- Body of a 64 g quadcopter; 50 a year. Datum: underside, midway between the motors; x aft, z up.
- Four upright motors, steel cans Ø8.5 × 20 mm, at x ±45.5, y ±39. Two 0.7 mm leads leave each one's foot. Cans run at about 50 °C, hotter in bursts. Users replace them.
- Each motor lifts 0.33 N; a crash puts 10 N on one.
- Controller board 33.5 × 25 × 1 mm, centred at x 0.5, underside at z 5, on foam. A USB plug pushes and pulls it lengthwise. Two 1.7 mm battery wires leave aft at y 4 to 7, held down by a cable tie 1.8 × 0.8 mm.
- Four hexagonal pillars, 5.5 mm across flats, with M3 studs 6 mm long, at x −11.4 and 13.6, y ±16.5.
- Cell 25 mm wide underneath, in a 12 × 0.8 mm strap at x 0 that passes under the board.
- Video unit 19 × 14 mm, facing 15° upward, its back centred at x −29, z 10.5.
- Aerial sleeve Ø1.6 mm, sloping 45° down and forward through x −14.9, y −6, z 4.2.

Fifty a year don't pay for a mould, and one print joins deck, arms, motor cups and camera tab. ABS stands the 50 °C cans.

The arms are 3 mm thick. A rear one, 11.5 mm wide and free for 36 mm, sees 10 × 36 / 17 = 21 MPa in the crash.

Each motor stands on a ledge in a cup 7 mm high. An 8.52 mm pilot guides its foot and an 8.44 mm ring grips its can, so the seats are bored after printing. A 2 mm slot lets the walls spring and the leads out. A 6 mm hole below serves to push the motor out.

The camera tab is a wedge, 6.5 mm thick at its foot, with a 15° front that prints without support. Stops stand 0.4 mm off the board's ends and take the USB plug's force. A saddle holds the battery wires. Cradles keep the pillars from turning. The strap lies in a channel 0.8 mm deep, flush under the board.

CAD program (build123d, mm):

```python
"""Frame."""

import math
from build123d import *

BOTTOM = (Align.CENTER, Align.CENTER, Align.MIN)
MOTOR_X, MOTOR_Y = 45.5, 39
ROTORS = {
    "front left": (-1, -1, -1, 18),
    "front right": (-1, 1, 1, 8),
    "rear right": (1, 1, -1, 54),
    "rear left": (1, -1, 1, 129),
}
MOTOR_PLACES = [(sx * MOTOR_X, sy * MOTOR_Y) for sx, sy, _, _ in ROTORS.values()]
DECK_T = 3
PLATE_X, PLATE_L, PLATE_W, PLATE_R = 1.1, 36.6, 47, 14
ARM_L, ARM_END_D = 50, 14.4
FRONT_ARM_W, FRONT_ARM_ANGLE, FRONT_ARM_SHIFT = 11, 52, -0.4
REAR_ARM_W, REAR_ARM_ANGLE, REAR_ARM_SHIFT = 11.5, 51, 1.1
NOSE_X, NOSE_W, NOSE_TAPER, NOSE_R = -31.5, 30, 65, 12
ROOT_R = 1.5
TAIL_R = 3  # crotch between the rear arms
EDGE_BREAK, DECK_EDGE_R, CUP_BLEND_R = 0.3, 0.7, 3
CUP_D, CUP_H, CUP_RIM_R, CUP_ROOT_R = 14.8, 7, 1.6, 1.5
SEAT_D, SEAT_LEAD_IN = 8.44, 0.4
PILOT_D, PILOT_Z, RELIEF_D, RING_Z = 8.52, 2.8, 10, 5.6
LEDGE_T, LEDGE_HOLE_D = 0.8, 6  # the motor stands on a ledge with a push-out hole
SLOT_W, SLOT_LIP_R = 2, 1.6
INNER_FLOOR, OUTER_FLOOR = (0.9, 25), (1.6, 15)  # height at the seat and slope
TAB_FOOT_X, TAB_BACK_X, TAB_W, TAB_H, TAB_TILT, TAB_CORNER_R = -27, -20.5, 17, 20.4, 15, 1.5
STRAP_SLOT_W, STRAP_PLAY = 1.4, 0.5  # slots and channel for the cell's strap
SADDLE_Y, SADDLE_L, SADDLE_W, SADDLE_TOP, SADDLE_R, BRIDGE_T = 6.2, 5.4, 3.6, 7.4, 1.4, 1.4
TIE_W = 1.8
TIE_T = 0.8
TIE_PLAY = 0.4
STOP_GAP, NOSE_STOP_W, POST_Y, POST_L, POST_W = 0.4, 8, -10.6, 3, 2
SCREW_PITCH_X, SCREW_PITCH_Y = 25, 33
SCREW_PLACES = [(PLATE_X + i * SCREW_PITCH_X / 2, j * SCREW_PITCH_Y / 2) for i in (-1, 1) for j in (-1, 1)]
SCREW_HOLE_D = 3.2
HEX_AF = 5.5
CRADLE_L, CRADLE_W, CRADLE_H, CRADLE_OFFSET, CRADLE_PLAY = 7, 3, 1.2, 2.9, 0.3  # three flats that keep a spacer from turning
CAP_D = 8.2
BOARD_X = 0.5
BOARD_L = 33.5
BOARD_T = 1
FOAM_T = 2
SADDLE_AT = (BOARD_X + BOARD_L / 2 + STOP_GAP + SADDLE_L / 2, SADDLE_Y)
AERIAL_HOLE = (-15.4, -6)
GUIDE_D = 1.5
GUIDE_SLOPE = 45
GUIDE_RUN = 4.2
GUIDE = Pos(BOARD_X + AERIAL_HOLE[0] - GUIDE_RUN, AERIAL_HOLE[1]) * Rot(0, GUIDE_SLOPE, 0)  # from the frame's underside, z up the hole
CELL_W = 25
STRAP_W = 12
STRAP_T = 0.8


def arm_places():
    """Each arm's middle, width and direction; it runs inward from its motor."""
    for sx, sy, _, _ in ROTORS.values():
        width, angle, shift = (FRONT_ARM_W, FRONT_ARM_ANGLE, FRONT_ARM_SHIFT) if sx < 0 else (REAR_ARM_W, REAR_ARM_ANGLE, REAR_ARM_SHIFT)
        c, s = math.cos(math.radians(angle)), math.sin(math.radians(angle))
        x, y = MOTOR_X - c * ARM_L / 2 - s * shift, MOTOR_Y - s * ARM_L / 2 + c * shift
        yield (sx * x, sy * y), width, sx * sy * angle


def outward(x, y, z=0):
    """A place whose +y points away from the craft's centre line."""
    return Location((x, y, z), 0 if y > 0 else 180)


with BuildPart() as cup:
    Cylinder(CUP_D / 2, CUP_H, align=BOTTOM)
    fillet(cup.edges().sort_by(Axis.Z)[-1], CUP_RIM_R)
    chamfer(cup.edges().sort_by(Axis.Z)[0], EDGE_BREAK)
with BuildPart() as root:  # the blend from a cup's wall into the top of its arm
    with BuildSketch(Plane.XZ):
        with Locations((0, DECK_T)):
            Rectangle(CUP_D / 2 + CUP_ROOT_R, CUP_ROOT_R, align=Align.MIN)
        with Locations((CUP_D / 2 + CUP_ROOT_R - 0.05, DECK_T + CUP_ROOT_R - 0.05)):
            Circle(CUP_ROOT_R, mode=Mode.SUBTRACT)
    revolve(axis=Axis.Z)
with BuildPart() as seat:  # from below: push-out hole, ledge, pilot, relief, grip ring, lead-in
    with BuildSketch(Plane.XZ):
        hole, pilot, relief, bore = LEDGE_HOLE_D / 2, PILOT_D / 2, RELIEF_D / 2, SEAT_D / 2
        Polygon((0, 0), (hole, 0), (hole, LEDGE_T), (pilot, LEDGE_T), (pilot, PILOT_Z), (relief, PILOT_Z + relief - pilot), (relief, RING_Z - relief + bore),
                (bore, RING_Z), (bore, CUP_H - SEAT_LEAD_IN), (bore + SEAT_LEAD_IN, CUP_H), (0, CUP_H), align=None)
    revolve(axis=Axis.Z)
with BuildPart() as split:  # the slot through both walls, with rounded lips and floors; +y is outward
    with BuildSketch(Plane.XZ) as slot:
        with Locations((0, CUP_H - 2 * SLOT_LIP_R)):
            Rectangle(SLOT_W, CUP_H, align=(Align.CENTER, Align.MIN))
        with Locations((0, CUP_H + 0.1)):
            Rectangle(CUP_D, CUP_H, align=(Align.CENTER, Align.MIN))
        fillet([v for v in slot.vertices() if abs(v.X) < SLOT_W and CUP_H - 1 < v.Y < CUP_H + 1], SLOT_LIP_R)
    extrude(amount=CUP_D, both=True)
    for side, (floor, slope) in ((-1, INNER_FLOOR), (1, OUTER_FLOOR)):
        with BuildSketch(Plane.XZ.offset(-side * CAP_D / 2)):
            with Locations((0, floor + CUP_H / 2)):
                SlotOverall(CUP_H, SLOT_W, rotation=90)
        extrude(amount=CUP_D / 2, dir=(0, side, math.tan(math.radians(slope))))
with BuildPart() as cradle:  # round a spacer's inner side; +y is outward
    with BuildSketch():
        with Locations((0, -CRADLE_OFFSET)):
            Rectangle(CRADLE_L, CRADLE_W)
        RegularPolygon((HEX_AF + CRADLE_PLAY) / 2, 6, major_radius=False, mode=Mode.SUBTRACT)
    extrude(amount=CRADLE_H)
    chamfer(cradle.faces().sort_by(Axis.Z)[-1].edges(), EDGE_BREAK)
with BuildPart() as tab:
    with BuildSketch(Plane.XZ):
        top_x = TAB_FOOT_X + (TAB_H - DECK_T) * math.tan(math.radians(TAB_TILT))
        Polygon((TAB_FOOT_X, DECK_T), (TAB_BACK_X, DECK_T), (TAB_BACK_X, TAB_H), (top_x, TAB_H), align=None)
    extrude(amount=TAB_W / 2, both=True)
    fillet(tab.edges().filter_by(Axis.X).group_by(Axis.Z)[-1], TAB_CORNER_R)
with BuildPart() as saddle:
    Box(SADDLE_L, SADDLE_W, SADDLE_TOP - DECK_T, align=BOTTOM)
    fillet(saddle.edges().filter_by(Axis.Y).group_by(Axis.Z)[-1], SADDLE_R)
    with Locations((0, 0, SADDLE_TOP - DECK_T - BRIDGE_T)):  # tunnel for the tie
        Box(TIE_W + TIE_PLAY, SADDLE_W, TIE_T + TIE_PLAY, align=(Align.CENTER, Align.CENTER, Align.MAX), mode=Mode.SUBTRACT)
with BuildPart() as frame:
    with BuildSketch() as plan:
        with Locations((PLATE_X, 0)):
            RectangleRounded(PLATE_L, PLATE_W, PLATE_R)
        for middle, width, angle in arm_places():
            with Locations(middle):
                Rectangle(ARM_L, width, rotation=angle)
        with Locations((NOSE_X, 0)):
            Trapezoid(NOSE_W, -NOSE_X, NOSE_TAPER, rotation=-90, align=(Align.CENTER, Align.MIN))
        with Locations(*MOTOR_PLACES):
            Circle(ARM_END_D / 2)
        fillet([v for v in plan.vertices() if abs(v.X - NOSE_X) < 0.01 and abs(v.Y) > 1], NOSE_R)
        fillet([v for v in plan.vertices() if v.X > PLATE_X + PLATE_L / 2 and abs(v.Y) < 0.01], TAIL_R)
        fillet([v for v in plan.vertices() if abs(math.hypot(abs(v.X) - MOTOR_X, abs(v.Y) - MOTOR_Y) - ARM_END_D / 2) < 0.01 and abs(abs(v.Y) - MOTOR_Y) > 0.01], CUP_BLEND_R)
        corner = (PLATE_L / 2 - PLATE_R, PLATE_W / 2 - PLATE_R)  # centre of the plate's corners, where the arms run in
        fillet([v for v in plan.vertices() if abs(math.hypot(abs(v.X - PLATE_X) - corner[0], abs(v.Y) - corner[1]) - PLATE_R) < 0.01 and abs(v.Y) < PLATE_W / 2 - 0.01], ROOT_R)
    extrude(amount=DECK_T)
    fillet(frame.faces().sort_by(Axis.Z)[-1].edges(), DECK_EDGE_R)
    chamfer(frame.faces().sort_by(Axis.Z)[0].edges(), EDGE_BREAK)
    deck = frame.faces().sort_by(Axis.Z)[-1]
    with Locations(*MOTOR_PLACES):
        add(cup.part)
    add(extrude(deck, CUP_ROOT_R, taper=45, mode=Mode.PRIVATE) & Part([Pos(x, y) * root.part for x, y in MOTOR_PLACES]))
    add(tab.part)
    with Locations((*SADDLE_AT, DECK_T)):
        add(saddle.part)
    with Locations(*[outward(x, y, DECK_T) for x, y in SCREW_PLACES]):
        add(cradle.part)
    with BuildSketch(Plane.XY.offset(DECK_T)):  # the controller's stops
        with Locations((TAB_BACK_X, 0)):
            Rectangle(BOARD_X - BOARD_L / 2 - STOP_GAP - TAB_BACK_X, NOSE_STOP_W, align=(Align.MIN, Align.CENTER))
        with Locations((BOARD_X + BOARD_L / 2 + STOP_GAP, POST_Y)):
            Rectangle(POST_L, POST_W, align=(Align.MIN, Align.CENTER))
    extrude(amount=FOAM_T + BOARD_T + EDGE_BREAK)
    chamfer([e for e in frame.edges(Select.LAST).group_by(Axis.Z)[-1] if e.center().X > TAB_BACK_X + 1], EDGE_BREAK)
    with Locations(*[outward(x, y) for x, y in MOTOR_PLACES]):
        add(seat.part, mode=Mode.SUBTRACT)
        add(split.part, mode=Mode.SUBTRACT)
    with Locations(GUIDE):
        Cylinder(GUIDE_D / 2, 4 * DECK_T, mode=Mode.SUBTRACT)
    with BuildSketch():
        with Locations(*SCREW_PLACES):
            Circle(SCREW_HOLE_D / 2)
        with GridLocations(0, CELL_W + STRAP_T, 1, 2):
            Rectangle(STRAP_W + 2 * STRAP_PLAY, STRAP_SLOT_W)
    extrude(amount=DECK_T, mode=Mode.SUBTRACT)
    with BuildSketch(Plane.XY.offset(DECK_T)):
        Rectangle(STRAP_W + 2 * STRAP_PLAY, CELL_W + STRAP_T)
    extrude(amount=-STRAP_T, mode=Mode.SUBTRACT)

result = frame.part
```
